150 a year are needed of a guide for the last, thinnest stage of a telescoping air mast, which slides up and down through it in air that carries lint. The stage is 50 mm outside, with a rib 6 mm wide and 1 mm high along its back, and the guide sits in the top of a tube of 54.4 mm bore, under a collar's ledge that lies flush with the tube's end; the tips of three M5 screws reach 1.2 mm into the bore, 8 mm below that end, at 30, 150 and 270 degrees with the rib at 90. It takes a side load of 450 N, holds the stage against a turning moment of 8 N m, and receives 697 N from below when the stage reaches its stop.

There are 2.2 mm a side between stage and tube, too little for a rolling guide but enough for a plain bush. Acetal runs dry on aluminium, so there is no grease to hold lint. The bush is turned from tube, to 50.2 mm inside and 54.3 mm outside, which gives the stage 0.1 mm of play a side.

Its length is 40 mm. The side load then presses with only 450 / (50 × 40) = 0.2 MPa, and the length helps to keep the stage upright.

A slit of 6.4 mm through the whole wall takes the rib. At 8 N m the rib pushes with about 320 N on a flank 0.7 mm high and 40 mm long, or 11 MPa, which acetal can bear.

Three 5.5 mm cross holes, 32 mm above the lower end, receive the screws' tips. The collar is 68 mm outside and the screws are 8 mm long, so the tips end 34 - 8 = 26 mm from the axis: 1.15 mm deep in the bush's wall, and 1 mm clear of the stage. Shared by three, the 8 N m puts about 100 N on each tip, or 100 / (5 × 0.43) = 47 MPa on what lies behind its 0.6 mm chamfer, as the round wall is 0.12 mm lower at the screw's flank than on its axis. That is about 70% of acetal's yield strength. The tips also keep the bush from following the stage down. The stop load goes up into the collar's ledge. The edges are broken by 0.3 mm, so they do not scrape the stage.

CAD program (CadQuery, mm):

```python
"""Guide bush 5; z = 0 is its lower end, 40 mm below the tube's end."""

from math import cos, radians, sin
import cadquery as cq

CLEAR = {4: 4.5, 5: 5.5, 6: 6.6, 8: 9, 10: 11, 12: 13, 16: 16.5, 22: 22.5}  # ISO 273 and panel holes
TUBE_D = (90, 82, 74, 66, 58, 50)
TUBE_WALL = 1.8  # cold drawn, the bore to H11
RIB_W = 6
RIB_PLAY = 0.4
COLLAR_H = 20
COLLAR_LIP = 6
COLLAR_SCREW_Z = 6
COLLAR_ANGLES = (30, 150, 270)
GUIDE_L, GUIDE_FIT, GUIDE_PLAY = 40, 0.1, 0.2  # a turned bush under each collar: its play in the outer tube, and on the stage
MOUTH_BREAK = 0.3
BORE = [d - 2 * TUBE_WALL for d in TUBE_D]


def polar(r, angle):
    return r * cos(radians(angle)), r * sin(radians(angle))


def radial(angle, r, z):
    """A plane that looks outward from the z axis."""
    return cq.Plane(origin=(*polar(r, angle), z), xDir=(0, 0, 1), normal=(*polar(1, angle), 0))


def guide_holes(i):
    """Where the tips of the collar's screws enter the bush."""
    return [radial(angle, BORE[i - 1] / 2, GUIDE_L + COLLAR_LIP - COLLAR_H + COLLAR_SCREW_Z) for angle in COLLAR_ANGLES]


i = 5

inside, outside = (TUBE_D[i] + GUIDE_PLAY) / 2, (BORE[i - 1] - GUIDE_FIT) / 2
bush = (
    cq.Workplane("XY")
    .circle(outside)
    .circle(inside)
    .extrude(GUIDE_L)
    .faces("<Z or >Z")
    .edges()
    .chamfer(MOUTH_BREAK)
)
bush = bush.cut(
    cq.Workplane("XY").box(RIB_W + RIB_PLAY, outside + 1, GUIDE_L, centered=(True, False, False))
)
for hole in guide_holes(i):
    bush = bush.cut(cq.Workplane(hole).circle(CLEAR[5] / 2).extrude(-4))

result = bush
```
